The leg joins a rover's top rail to its rear wheel. One part must serve the left and the right side. Distances run down the leg's axis from where it crosses the rail's axis.

- Rail: 25 x 25, horizontal. The leg falls away at 58 degrees and meets it in a mitre.
- Corner connectors: two flat bars, 12 x 3, run into the leg, 7.3 to 10.3 either side of its mid-plane. Pins of 5 mm cross bars and leg at 13 and 29. A screw at 21 pushes each bar outward.
- Wheel bracket: a cheek 28 wide on the inboard face, held by one M5 screw at 334.3. A 2 mm dowel stands 12.5 plumb above the screw.
- A 3.2 mm motor cable needs shelter along the leg.
- Worst load at the tyre's contact, 105.5 outboard of the leg's mid-plane and 114 below the M5 screw: 100 N up and 80 N sideways.
- Outdoors; 120 a year.

Connectors inside the leg, a sheltered cable and a screw on either face all point to slotted profile. I saw 25 x 25 bar of 6063-T6 with 6.2 mm slots, then drill and anodise it. The connectors lie under the slot lips, and the cable runs in a free slot.

The top end is cut at 29 degrees, half the corner's angle. The lower end is square and runs 24 past the bracket screw, so the axis is 358 long.

At the corner the load bends the leg sideways by 80 x 0.431 + 85 x 0.1055 = 43 N m, and in the frame's plane by 100 x 0.177 = 18 N m. With a section modulus near 1,450 mm³ that is 42 MPa together. The load also twists the leg, by 80 x 0.060 + 53 x 0.1055 = 10 N m. With its open slots the profile has a torsion constant of only some 1,300 mm⁴, so below the connectors the core sees about 46 MPa in shear. With the bending there, that equals some 80 MPa in tension, under half of the 170 MPa at which 6063-T6 yields.

Two 5 mm holes go right through the core for the pins. The dowel hole, 2.1 wide, passes the 2.2 mm lip and is drilled in both side faces, so the same leg fits left and right.

The model, in build123d:

```python
"""Rear leg, laid along x from where its axis crosses the rail's, with its upper face toward +y."""

import math
from build123d import *

PROFILE = 25
PROFILE_CORNER = 1.5
SLOT = 6.2
LIP = 2.2
SLOT_ROOM = 14.4  # width under the lips
SLOT_FLOOR = 4.3  # from the profile's axis
WEB_STEP = 1.2  # makes the diagonal webs 1.7 thick
CORE_BORE = 5
AXLES_Y = (-460, -190, 360)
BOLT_Z = 114
RAIL_Z = 397.5
FRONT_SLOPE = 45
REAR_SLOPE = 58
FOOT = 24  # a leg runs on past its bolt
BOGIE = (AXLES_Y[1] - AXLES_Y[0]) / 2
FORK = (AXLES_Y[0] + BOGIE, BOLT_Z + BOGIE)
BOGIE_LEG = BOGIE / math.cos(math.radians(FRONT_SLOPE))
UPPER_LEG = (RAIL_Z - FORK[1]) / math.sin(math.radians(FRONT_SLOPE))
REAR_LEG = (RAIL_Z - BOLT_Z) / math.sin(math.radians(REAR_SLOPE))
FRONT_KNEE = (FORK[0] + UPPER_LEG * math.cos(math.radians(FRONT_SLOPE)), RAIL_Z)
REAR_KNEE = (AXLES_Y[2] - REAR_LEG * math.cos(math.radians(REAR_SLOPE)), RAIL_Z)
RAIL = REAR_KNEE[0] - FRONT_KNEE[0]
CONNECTOR_PIN = 5
CONNECTOR_PINS_AT = (13, 29)
DOWEL, DOWEL_RISE = 2, 12.5  # clocks a motor bracket above its bolt
CROSS_MEMBER = 369


def polar(radius, angle):
    return radius * math.cos(math.radians(angle)), radius * math.sin(math.radians(angle))


def profile_section():
    half, room = PROFILE / 2, SLOT_ROOM / 2
    flank = [(half, SLOT / 2), (half - LIP, SLOT / 2), (half - LIP, room), (room + WEB_STEP, room), (SLOT_FLOOR, SLOT_FLOOR - WEB_STEP)]
    with BuildSketch(Plane.YZ) as section:
        RectangleRounded(PROFILE, PROFILE, PROFILE_CORNER)
        with PolarLocations(0, 4):
            Polygon(*flank, *((u, -v) for u, v in flank[::-1]), align=None, mode=Mode.SUBTRACT)
        Circle(CORE_BORE / 2, mode=Mode.SUBTRACT)
    return section.sketch


CUTS = {
    "top rail": (0, RAIL, -FRONT_SLOPE / 2, REAR_SLOPE / 2),
    "upper leg": (PROFILE / 2, UPPER_LEG, 0, FRONT_SLOPE / 2),
    "lower leg": (-FOOT, BOGIE_LEG, 0, FRONT_SLOPE),
    "branch": (0, BOGIE_LEG + FOOT, -FRONT_SLOPE, 0),
    "rear leg": (0, REAR_LEG + FOOT, -REAR_SLOPE / 2, 0),
    "cross member": (-CROSS_MEMBER / 2, CROSS_MEMBER / 2, 0, 0),
}
LEG_DOWELS = {name: (bolt + polar(DOWEL_RISE, 90 - slope)[0], polar(DOWEL_RISE, 90 - slope)[1]) for name, bolt, slope in (("lower leg", 0, FRONT_SLOPE), ("branch", BOGIE_LEG, -FRONT_SLOPE), ("rear leg", REAR_LEG, -REAR_SLOPE))}
DOWEL_DEEP = LIP + 0.5
PINNED_ENDS = {"top rail": (0, 1), "upper leg": (0, 1), "lower leg": (1,), "branch": (0,), "rear leg": (0,), "cross member": ()}
BAR_PINS = {name: [CUTS[name][end] + (1 - 2 * end) * at for end in ends for at in CONNECTOR_PINS_AT] for name, ends in PINNED_ENDS.items()}
name = "rear leg"

start, end, first, last = CUTS[name]
with BuildPart() as bar:
    extrude(profile_section(), amount=2 * RAIL, both=True)
    split(bisect_by=Plane((start, 0, 0), z_dir=polar(1, -first)), keep=Keep.TOP)
    split(bisect_by=Plane((end, 0, 0), z_dir=polar(1, -last)), keep=Keep.BOTTOM)
    if name in LEG_DOWELS:
        with Locations(*((*LEG_DOWELS[name], side * PROFILE / 2) for side in (-1, 1))):
            Cylinder(DOWEL / 2 + 0.05, 2 * DOWEL_DEEP, mode=Mode.SUBTRACT)
    for x in BAR_PINS[name]:
        with Locations((x, 0)):
            Hole(CONNECTOR_PIN / 2)

result = bar.part
```
